To keep a duct cutter shut in its pouch, a latch hinged on the fixed handle passes round the moving one. Its hinge is a pair of 3.4 mm holes in the handle's side faces, 10 mm either side of the mid-plane, reached through 3.8 mm holes, countersunk to 6 mm outside, in a plastic cover whose outer faces are 11.7 mm from it. From the hinge axis, the moving handle's notch for a 3 mm round bar is centred 45.8 mm across and 10.2 mm toward the jaw, where that handle is 23.6 mm wide; at its inner edge it is 24.1 mm. The handle's spring pushes on the latch with less than 3 N. It must stay wherever it is swung, come out for service, keep within 17.5 mm of the mid-plane and resist rain; 20,000 a year.

With so little force to hold, a single bent wire does the whole job. I use 3 mm hard-drawn stainless steel 304, which needs no coating and keeps its spring.

Each end turns inward through the cover and stops 8 mm from the mid-plane, 2 mm inside the handle's face, so spreading the legs frees it. Beside the hinge the legs are centred 12.9 mm out. Their inner sides would lie at 11.4 mm, slightly inside the cover's face, so they press on it. The wire is also bent a little closer than it sits. I estimate 10 N of pressure, to be tested, and its friction holds the loop where it is put.

The legs then crank to 13.7 mm out and 10.2 mm toward the jaw, which leaves about 0.4 mm beside the moving handle at the bar and 0.15 mm at its wider inner edge. Over the wire this makes 30.4 mm. Six bends form the loop: 8 mm centreline radius at the cranks and 3.5 mm at the others.

CAD program (FreeCAD, mm):

```python
"""Latch loop.

The origin is on the blade's pivot, in the mid-plane; the hinge axis is at LATCH.
x runs from the fixed handle toward the moving one, y toward the jaw, z square to the mid-plane.
"""

import math

import FreeCAD as App
import Part
from FreeCAD import Vector

LATCH = (-34.3, -210.5)
WIRE_D = 3
LOOP_BENDS = (3.5, 8, 3.5) * 2
LOOP_CRANK, LOOP_BAR, LOOP_Z = (-23.5, -200.3), (11.5, -200.3), 13.7
LOOP_END_Z = 8
LOOP_PRESS_Z = 12.9
LOOP_LEG = [(*LATCH, LOOP_END_Z), (*LATCH, LOOP_PRESS_Z), (*LOOP_CRANK, LOOP_Z), (*LOOP_BAR, LOOP_Z)]
LOOP = [Vector(*corner) for corner in LOOP_LEG] + [Vector(x, y, -z) for x, y, z in reversed(LOOP_LEG)]


def bent_wire(points, radii):
    """Polyline through the points, with an arc of the given radius at each inner corner."""
    edges = []
    start = points[0]
    for before, corner, after, radius in zip(points, points[1:], points[2:], radii):
        back = (before - corner).normalize()
        ahead = (after - corner).normalize()
        half = back.getAngle(ahead) / 2
        setback = radius / math.tan(half)
        arc_start = corner + back * setback
        arc_mid = corner + (back + ahead).normalize() * (radius / math.sin(half) - radius)
        arc_end = corner + ahead * setback
        edges.append(Part.LineSegment(start, arc_start).toShape())
        edges.append(Part.Arc(arc_start, arc_mid, arc_end).toShape())
        start = arc_end
    edges.append(Part.LineSegment(start, points[-1]).toShape())
    return Part.Wire(edges)


profile = Part.Wire([Part.makeCircle(WIRE_D / 2, LOOP[0])])
result = bent_wire(LOOP, LOOP_BENDS).makePipeShell([profile], True, False)
Part.show(result)
```
